Small closures keep the moving limbs of a toy robot on their pins. A child fits six of them and takes them off again at every rebuild; two more go in the box as spares. That makes 800,000 a year.
- Pin: 4 mm across, with a hexagonal hole in its end, 1.95 mm between flats and 2.9 deep.
- Limb: turns on the pin in an eye 6.2 mm across, whose end stays 0.2 mm below the pin's end. It must never be pinched.
- Neighbours: two such pins come as close as 10.5 mm between centres, and both carry a closure.
- In use the limb pushes outward with less than 1 N. Fingers must be able to pull the closure off, at no more than 50 N.

Nothing here needs a thread: a push fit is quicker for a child and holds far more than 1 N. A plain round peg, 2.0 mm across and 2.7 long, is 0.05 tight between the hole's flats. Only six lines touch, and they spring, so the fit survives many rebuilds.

The peg is shorter than the hole, so the underside seats on the pin's end and leaves the limb its 0.2 mm. At 8.7 mm across, the cap covers the eye well, and two neighbours still pass with 1.8 mm between them.

The rest is grip. Eight flutes run round the side, and a fin 1.2 mm thick stands 1.6 above the rim. The inside is hollowed to a 1.5 mm floor, which saves material and cooling time; at 800,000 a year that counts. It is ABS, injection moulded, and everything lies along the draw.

The part in CadQuery (millimetres):

```python
"""Cap."""

import math

import cadquery as cq

WALL = 1.5
LEAD = 0.3
DRAFT = 0.6
FLOAT = 0.2
SPINE_W = 1.2
CAP_D, CAP_CORE_D, CAP_L, CAP_FLUTES, FLUTE_R, CAP_WELL_D, CAP_FIN = 8.7, 7.5, 4.4, 8, 1.1, 5.7, 1.6
CAP_BEVEL = 0.7
CAP_PEG_D, CAP_PEG_L = 2.0, 2.7


def turned(*outline):
    """The solid that an outline of (radius, z) sweeps about Z."""
    return cq.Workplane("XZ").polyline(outline).close().revolve(360, (0, 0), (0, 1))


def pin(d, root, tip, lead=LEAD):
    """A post along Z, d across at its root, with a lead-in at its tip."""
    way, r = math.copysign(1, tip - root), d / 2
    return turned((0, root), (r, root), (r, tip - way * lead), (r - lead, tip), (0, tip))


def bore(d, mouth, floor, draft=0.0, lead=LEAD):
    """A cored hole along Z, d across at its mouth, with a lead-in there."""
    way, r = math.copysign(1, floor - mouth), d / 2
    floor_r = r - abs(floor - mouth) * math.tan(math.radians(draft))
    return turned((0, mouth), (r + lead, mouth), (r, mouth + way * lead), (floor_r, floor), (0, floor))


def make_cap():
    """Its underside, z = 0, seats on the pin's end."""
    profile = (
        cq.Sketch()
        .circle(CAP_CORE_D / 2)
        .parray(CAP_D / 2 - FLUTE_R, 0, 360, CAP_FLUTES)
        .circle(FLUTE_R)
        .reset()
        .clean()
    )
    r = CAP_WELL_D / 2 + 0.3
    fin = (
        cq.Workplane("XZ")
        .moveTo(-r, CAP_L)
        .lineTo(-r, WALL)
        .lineTo(r, WALL)
        .lineTo(r, CAP_L)
        .threePointArc((0, CAP_L + CAP_FIN), (-r, CAP_L))
        .close()
        .extrude(SPINE_W / 2, both=True)
    )
    return (
        cq.Workplane("XY")
        .placeSketch(profile)
        .extrude(CAP_L, taper=DRAFT)
        .intersect(pin(CAP_D + 2 * FLOAT, 0, CAP_L, lead=CAP_BEVEL + FLOAT))
        .cut(bore(CAP_WELL_D, CAP_L, WALL, draft=DRAFT, lead=0.2))
        .union(fin)
        .union(pin(CAP_PEG_D, 0, -CAP_PEG_L))
    )


result = make_cap()
```
